Three 60 W computers stand side by side in a robot's chest, and each has a fan above it that should draw about 4 l/s through that computer's own cooling fins. From the waist centre (X left, Y back, Z up), the computers are 56 mm wide, centred at X −60, 0 and 60, and reach from Z 126 to 246. Their fins face forward, end at Y −80, and are open in front, above and below. The fans sit on a shelf with 47 mm openings at Y −62; its underside is at Z 268, and its front edge at Y −89 has M3 threads at X ±30, Z 271. Sockets on the computers' tops lie behind Y −30 and must stay within reach. A chest cover leaves room forward to Y −95. Yearly need: 200.

Left open, the fans would draw air from in front of the computers and miss most of the fins. The shroud closes the fins' front and joins each computer to its own fan; 4 l/s then carries off 60 W with a rise of about 12 K in the air.

A front sheet, 176 mm wide, lies 0.3 mm off the fins and ends level with their lower end, where air enters. Near the top it leans forward to meet the shelf's edge, and two M3 screws hold it there. Between computer and shelf, side and back walls form three separate ducts. The back wall stands at Y −36, clear of the sockets behind it, but the ducts shut these off from the front. Their leads are therefore plugged in before the shroud goes on; to reach them later, take off the chest cover, then take out the shroud's two screws and draw it off forward.

Walls that lean, branch and close on themselves would need a costly mould, so the shroud is sintered in one piece from black PA12, about 1.6 mm thick. Two ribs reach 10 mm into the gaps between the computers and stiffen the wide sheet.

The part in FreeCAD (millimetres):

```python
"""Air shroud. It covers the computers' fins, and leads each computer's air to its own fan."""

import FreeCAD as App
import Part
from FreeCAD import Vector

FORE = Vector(0, -1, 0)
CLEARANCE = {3: 3.3}

SHELF_Z = 268
WALL_Y = -16  # front of the wall behind the computers
COMPUTER = (56, 64, 120)
COMPUTER_X, COMPUTER_Z = (-60, 0, 60), 186
FAN, FAN_Y, SHELF_FRONT, SHROUD_WALL = 50, -62, -89, 1.6
SHROUD_SCREWS = [Vector(x, SHELF_FRONT - SHROUD_WALL, SHELF_Z + 3) for x in (-30, 30)]


def block(u0, u1, v0, v1):
    return [(u0, v0), (u1, v0), (u1, v1), (u0, v1)]


def pad(a, b, corners):
    """Extrudes a polygon of (y, z) corners from a to b along x."""
    points = [Vector(a, y, z) for y, z in corners]
    return Part.Face(Part.makePolygon(points + points[:1])).extrude(Vector(b - a, 0, 0))


(width, depth, height), wall = COMPUTER, SHROUD_WALL
fins, back, low, top = WALL_Y - depth - 0.3, FAN_Y + FAN / 2 + 1, COMPUTER_Z - height / 2, COMPUTER_Z + height / 2 + 0.3
inside = [(fins, low), (fins, top - 24), (SHELF_FRONT, top), (SHELF_FRONT, SHELF_Z + 8)]

part = pad(COMPUTER_X[0] - width / 2, COMPUTER_X[-1] + width / 2, inside + [(y - wall, z) for y, z in inside[::-1]])
pads = []
for x in COMPUTER_X:
    pads.append(pad(x - width / 2, x + width / 2, block(back - wall, back, top, SHELF_Z)))
    for side in (x - width / 2, x + width / 2 - wall):
        pads.append(pad(side, side + wall, inside[1:3] + [(SHELF_FRONT, SHELF_Z), (back, SHELF_Z), (back, top), (fins, top)]))
for seat in SHROUD_SCREWS:
    pads.append(pad(seat.x - wall / 2, seat.x + wall / 2, block(fins, fins + 10, low, top - 24)))  # ribs, between the computers
part = part.multiFuse(pads).removeSplitter()

for seat in SHROUD_SCREWS:
    part = part.cut(Part.makeCylinder(CLEARANCE[3] / 2, wall + 0.8, seat - FORE * (wall + 0.4), FORE))

result = part
Part.show(result)
```
